Job: join a track sprocket to the end of its drive shaft on a tracked slope mower. Two per machine, 600 a year.

Datum: the sprocket's inner face, on the shaft's axis.

- Shaft: 40 mm diameter, steel C45, ending flush with the datum face. The joint is permanent.
- Sprocket: 20 mm thick, centre bore 62.5 mm, four 13.5 mm holes on a 101.6 mm circle. It wears and must come off outward with hand tools, held by M12 × 35 bolts.
- Torque: 1,000 N·m peak, both ways.
- Track load: 9.2 kN radially in the sprocket's plane.
- Room: the track's guide horns pass at 92 mm radius. The carrier plate stands 59 mm inward of the datum.
- Mud, grit and washing.

Torque goes through a bolted face, centring through a pilot, and the shaft joint is a weld. That makes a simple turned part, and S235 welds readily. The shaft's C45 does not: it hardens and can crack beside a cold weld. Heat hub and shaft end to about 250 °C first, weld with a low-hydrogen filler and let the joint cool slowly under cover.

The flange is 130 mm across and 15 mm thick. It leaves 8 mm of metal outside the M12 threads and stays well inside the horns' 92 mm radius. The bolts pass 20 mm of sprocket and engage the full 15 mm. At about 40 kN clamp each and a friction of 0.15, the face holds 4 × 40 × 0.15 × 0.0508 = 1.2 kN·m, so the bolts are not sheared at peak torque.

The pilot is 62 mm in diameter and 24 mm long. It shows 4 mm beyond the sprocket, which guides a new one on. It has 0.25 mm of play all round in the sprocket's bore, so the clamped face takes the radial load first. At peak torque each bolt's share of the friction is 1 / (4 × 0.0508) = 4.9 kN for the torque and 9.2 / 4 = 2.3 kN for the track, up to 7.2 kN where they line up, against 40 × 0.15 = 6 kN. The sprocket can then creep until the pilot bears and carries the track load. The bolts have 0.75 mm of play all round in their holes, so the pilot bears before they do. But the track's pull goes round the hub as it turns, so the sprocket shifts afresh on every turn and can work the bolts loose. A clamp of 40 kN is therefore too little: the bolts must be class 10.9, tightened to about 55 kN each, which holds 55 × 0.15 = 8.3 kN against the 7.2 kN. The hub's 15 mm of thread bears that: it yields at about 490 mm² × 136 N/mm² = 67 kN.

The bore is 40.2 mm right through. Because the shaft stops at the datum, the hollow pilot gives access for a weld round its end, besides the one behind the flange.

The model, in FreeCAD:

```python
"""Hub. z = 0 is the face that the sprocket lies on."""

import math
import FreeCAD as App
import Part
from FreeCAD import Vector


def polar(centre, r, angle):
    return centre[0] + r * math.cos(math.radians(angle)), centre[1] + r * math.sin(math.radians(angle))


SPROCKET_T = 20
STUD_R, PILOT_D = 50.8, 62  # four studs on the 4 inch circle of a mower hub
STUDS = [polar((0, 0), STUD_R, a) for a in (45, 135, 225, 315)]
AXLE_D = 40
HUB_D = 130
HUB_T = 15


def rims(part, r):
    """The circular edges of that radius on the two ends of a turned piece."""
    circles = [e for e in part.Edges if isinstance(e.Curve, Part.Circle)]
    levels = [e.CenterOfMass.z for e in circles]
    ends = min(levels), max(levels)
    return [e for e in circles
            if abs(e.Curve.Radius - r) < 1e-3
            and any(abs(e.CenterOfMass.z - z) < 1e-3 for z in ends)]


hub = Part.makeCylinder(HUB_D / 2, HUB_T, Vector(0, 0, -HUB_T))
hub = hub.fuse(Part.makeCylinder(PILOT_D / 2, SPROCKET_T + 4)).removeSplitter()
hub = hub.cut(Part.makeCylinder(AXLE_D / 2 + 0.1, HUB_T + SPROCKET_T + 6, Vector(0, 0, -HUB_T - 1)))
hub = hub.makeChamfer(1, rims(hub, HUB_D / 2) + rims(hub, PILOT_D / 2))
for x, y in STUDS:
    hub = hub.cut(Part.makeCylinder(6, HUB_T + 2, Vector(x, y, -HUB_T - 1)))

result = hub
Part.show(result)
```
